A drill handpiece hangs by its 14.47 mm nose in the 14.5 mm bore of a holder, and this screw keeps it from lifting or turning. It goes in at right angles to the bore through an M4 thread, which starts at the holder's side face, 12 mm from the bore's axis, and ends at the bore. The burr pushes the drill upward with 10 N and twists it with up to 0.007 N m. Fingers must lock it without a tool, through full turns, while the handpiece just above is up to 28 mm across. 200 a year, in a place that is wiped with ethanol.

Friction acts at the tip and at the bore's far wall. At 0.15, holding 10 N takes 10 / (2 x 0.15) = 33 N, so finger force is ample if the screw has a small lever.

The cheapest lever is the screw itself: 4 mm rod in 304, threaded at one end and bent by 60°. The handle is 12 mm long beyond a bend of 6 mm radius, so its end stands 13 mm off the axis. 10 N there is 0.13 N m, or about 160 N at the tip, nearly five times the need.

The straight part is 11 mm. With the tip on the nose the bend starts 18 mm from the bore's axis, outside the handpiece's 14 mm radius, so the handle swings all the way round. The thread stops 4 mm short of the bend, because a thread doesn't bend cleanly. Both ends have 0.5 mm chamfers.

The part in CadQuery (millimetres):

```python
"""Elbow screw. Its tip is at the origin, 7.2 mm from the bore's axis when locked; it runs outward along x, and the handle bends toward z."""

import math
import cadquery as cq

ELBOW_D = 4
ELBOW_BEND = 1.5
ELBOW_ANGLE = 60
ELBOW_HANDLE = 12
ELBOW_L = 11

d = ELBOW_D
straight = ELBOW_L
radius = ELBOW_BEND * d
angle = math.radians(ELBOW_ANGLE)

path = (
    cq.Workplane("XZ")
    .lineTo(straight, 0)
    .tangentArcPoint((radius * math.sin(angle), radius * (1 - math.cos(angle))))
    .polarLine(ELBOW_HANDLE, ELBOW_ANGLE)
)

screw = (
    cq.Workplane("YZ")
    .circle(d / 2)
    .sweep(path)
    .faces("%PLANE")
    .edges()
    .chamfer(0.5)
)

result = screw
```
